Please design the side wall of an arc chute. Two walls, 117 mm apart inside, hold the steel plates that split the arc, and hang the whole stack from the lid. Measure y rearward from the front end of the case's mouth, and depth down from the case's top face.

- Twelve plates, 3 mm thick: the first at y 4.4, pitch 6.2 mm. They lie 25 to 105 mm deep. Each has tabs 12 mm long, centred 42 and 87 mm deep.
- One screen, 2.5 mm thick, centred 13.75 mm deep, with 12 mm tabs at y 17.5 and 59.5.
- All tabs are upset outside the wall to heads 16 mm long and 1.2 mm high.
- The lid is 4 mm thick and lies on the case. Its slots, 3 mm wide, run from y 2 to 27 and from 44 to 69; it can slide 6 mm forward into place.
- The mouth is 127 mm wide and 78 mm long.
- When the breaker is drawn out, the stack passes under a gas barrier that hangs 8 mm above the case's top face.

The plates weigh 12 × 190 g = 2.3 kg. An arc burns between them. Yearly need: 7,200.

An arc burns right beside this wall, so the material decides first: glass-polyester GPO-3 resists carbon tracks on the webs between the plates. It is routed flat from 3 mm sheet. With the 1.2 mm heads that takes 4.2 of the 5 mm beside the stack.

The plate slots are 3.2 mm wide, which leaves webs of 3 mm. They are 13.4 mm long for a 12 mm tab. The cutter leaves corners of 1.1 mm radius, and the 0.7 mm at each end lets the tab's square corners clear them. The 16 mm heads still overlap each slot by 1.3 mm an end.

Two hooks rise through the lid. The lid drops over them and slides 6 mm forward, and each hook then reaches 4.5 mm over the end of its slot. So the stack hangs from the lid without screws in the wall. A 3.2 mm hole in front of each hook gives the cutter its run-out.

GPO-3 sheet can be some 0.3 mm over its nominal thickness, so the gap under each hook is 4.5 mm: one of 4.0 mm would jam on a lid of 4.3 mm. Under a 4 mm lid the stack hangs 0.5 mm lower for it. The hooks' tops can go no higher: with the stack pushed up against the lid they stand 7.4 mm above the case, and clear the gas barrier by 0.6 mm only. That leaves hooks 2.9 mm high: a quarter of the stack's weight, some 6 N, bends each with 12 MPa at most, and GPO-3 bears about 100.

The lid's slots, 3.0 mm wide, leave a 3 mm wall no play either. The lid's designer is asked to widen them to 4.0 mm, at the same length and on the same centres, 120 mm apart. Two walls of 3.3 mm measure 117 + 2 × 3.3 = 123.6 mm over their outer faces. Slots of 4.0 mm give them 124.0 mm; slots of 3.5 mm would give only 123.5 mm.

At 77 mm long the wall has 0.5 mm to spare at each end of the mouth.

CAD program (build123d, mm):

```python
"""Chute cheek. Its slots take the tabs with play. Two hooks reach through the lid, which is slid under them.
The front end of the case's mouth lies at y = 162.5 and the case's top face at z = 367; z points up."""

from math import atan2, cos, degrees, dist, radians, sin
from build123d import *

def polar(centre, radius, angle):
    return centre[0] + radius * cos(radians(angle)), centre[1] + radius * sin(radians(angle))


def heading(a, b):
    return degrees(atan2(b[1] - a[1], b[0] - a[0]))


def row(count, pitch, middle=0):
    return [middle + (k - (count - 1) / 2) * pitch for k in range(count)]


def about(middle, size):
    return middle - size / 2, middle + size / 2


ORIGIN = (0, 0)
PLAY = 0.2
CASE_Z = (52, 367)
CHUTE_Y = (163, 240)
ARC_PLATE_Y = row(12, 6.2, 201)
ARC_TAB_Z = (280, 325)
SCREEN_Z = 352
ARC_PLATE_T, SCREEN_T, CHUTE_TAB_Y = 3, 2.5, (180, 222)
CHUTE_WALL = 3
TAB_W = 12
LID_HOOK = 6
LID_T = 4
HOOK_GAP = 4.5  # under each hook, as the lid's sheet can be 4.3 thick
CUT = Mode.SUBTRACT
AXES = {"x": Vector(1, 0, 0), "y": Vector(0, 1, 0), "z": Vector(0, 0, 1)}
VIEWS = {"x": Plane.YZ, "y": Plane.XZ, "z": Plane.XY}
THROUGH = (-600, 600)


def view(axis, at):
    return Plane(AXES[axis] * at, VIEWS[axis].x_dir, VIEWS[axis].z_dir)


def pull(sketch, axis, span, mode):
    extrude(sketch.sketch, amount=span[1] - span[0], dir=AXES[axis], mode=mode)


def outline(corners):
    """A face through corners (u, v) or (u, v, radius)."""
    if sum(a[0] * b[1] - b[0] * a[1] for a, b in zip(corners, [*corners[1:], corners[0]])) < 0:
        corners = corners[::-1]
    with BuildSketch() as face:
        Polygon(*[c[:2] for c in corners], align=None)
        for radius in sorted({c[2] for c in corners if len(c) > 2}):
            spots = [c[:2] for c in corners if c[2:] == (radius,)]
            fillet([v for v in face.vertices() if any(dist((v.X, v.Y), s) < 1e-4 for s in spots)], radius)
    return face.sketch


def oblong(u, v, radius=0):
    return [(a, b, radius) if radius else (a, b) for a, b in ((u[0], v[0]), (u[1], v[0]), (u[1], v[1]), (u[0], v[1]))]


def prism(axis, span, *outlines, mode=Mode.ADD):
    faces = [outline(corners) for corners in outlines]
    with BuildSketch(view(axis, span[0])) as sketch:
        add(faces)
    pull(sketch, axis, span, mode)


def rounds(axis, span, d, centres=(ORIGIN,), mode=Mode.ADD):
    with BuildSketch(view(axis, span[0])) as sketch:
        with Locations(*centres):
            Circle(d / 2)
    pull(sketch, axis, span, mode)


def holes(axis, d, centres=(ORIGIN,), span=THROUGH):
    rounds(axis, span, d, centres, CUT)


def obrounds(axis, span, width, *ends, mode=Mode.ADD):
    """Links or slots with round ends, each given by its two centres."""
    with BuildSketch(view(axis, span[0])) as sketch:
        for a, b in ends:
            with Locations(polar(a, dist(a, b) / 2, heading(a, b))):
                SlotCenterToCenter(dist(a, b), width, rotation=heading(a, b))
    pull(sketch, axis, span, mode)


def slots(axis, width, *ends, span=THROUGH):
    obrounds(axis, span, width, *ends, mode=CUT)


top, slot = CASE_Z[1], TAB_W + 1.4
with BuildPart() as cheek:
    prism("x", about(0, CHUTE_WALL), oblong(CHUTE_Y, (258, top)), *[oblong((y - 8, y + 8 + LID_HOOK), (top - 1, top + LID_T + 3.4)) for y in CHUTE_TAB_Y])
    holes("x", 3.2, [(y - 8 - 1.6, top) for y in CHUTE_TAB_Y])  # the cutter's run-out beside each hook
    slots("x", HOOK_GAP, *[[(y + reach, top + HOOK_GAP / 2) for reach in (8, 20)] for y in CHUTE_TAB_Y])
    prism("x", THROUGH, *[oblong(about(y, ARC_PLATE_T + PLAY), about(z, slot), 1.1) for y in ARC_PLATE_Y for z in ARC_TAB_Z],
          *[oblong(about(y, slot), about(SCREEN_Z + SCREEN_T / 2, SCREEN_T + PLAY), 1.1) for y in CHUTE_TAB_Y], mode=CUT)

result = cheek.part
```
